Subject: upright tube of a basin mixer, 20,000 a year.

It joins the foot to the upper body. With zero at the foot's shoulder, the decorative ring above rests on the tube's top face at 58.5 mm. Foot and body each enter with an M46 x 1 male spigot 8 mm long. The ring is 50.5 mm across at its lower edge and should stand slightly proud of the tube. Two water hoses run through the middle within a 30 mm circle; the tube itself stays dry inside. Someone leaning on the spout bends it with 21.6 N m. The outside is in full view and gets splashed.

Since the hoses carry the water, this is only a structural sleeve, and a length of brass C360 tube does the job: skimmed, bored, threaded at both ends, polished and chromed.

The outside is 49 mm, so the ring stands 0.75 mm proud. The bore is 45 mm, close to the core size of M46 x 1, so one straight bore serves both threads and leaves far more room than the hoses need. Each thread is 10 mm deep for an 8 mm spigot; the faces meet before the spigot runs out of thread.

The weakest section is at the threads, 49 mm outside and 46 mm inside. There 21.6 N m / 2,580 mm³ gives 8 MPa, which is low for brass. Chamfers of 0.3 mm take the sharpness off the outer edges.

The part in CadQuery (millimetres):

```python
"""Column."""

import cadquery as cq

COLUMN_D = 49
JOINT_D = 46
JOINT_L = 8
COLUMN_BORE = 45
EDGE = 0.3
FOOT_H = 21
RING_Z = 79.5
COLUMN_THREAD = JOINT_L + 2
COLUMN_H = RING_Z - FOOT_H


def round_at(z0, z1, d):
    """An upright boss or hole between two heights."""
    return cq.Workplane("XY", origin=(0, 0, z0)).circle(d / 2).extrude(z1 - z0)


result = (
    round_at(0, COLUMN_H, COLUMN_D)
    .edges("%CIRCLE")
    .chamfer(EDGE)
    .cut(round_at(0, COLUMN_H, COLUMN_BORE))
    .cut(round_at(0, COLUMN_THREAD, JOINT_D))
    .cut(round_at(COLUMN_H - COLUMN_THREAD, COLUMN_H, JOINT_D))
)
```
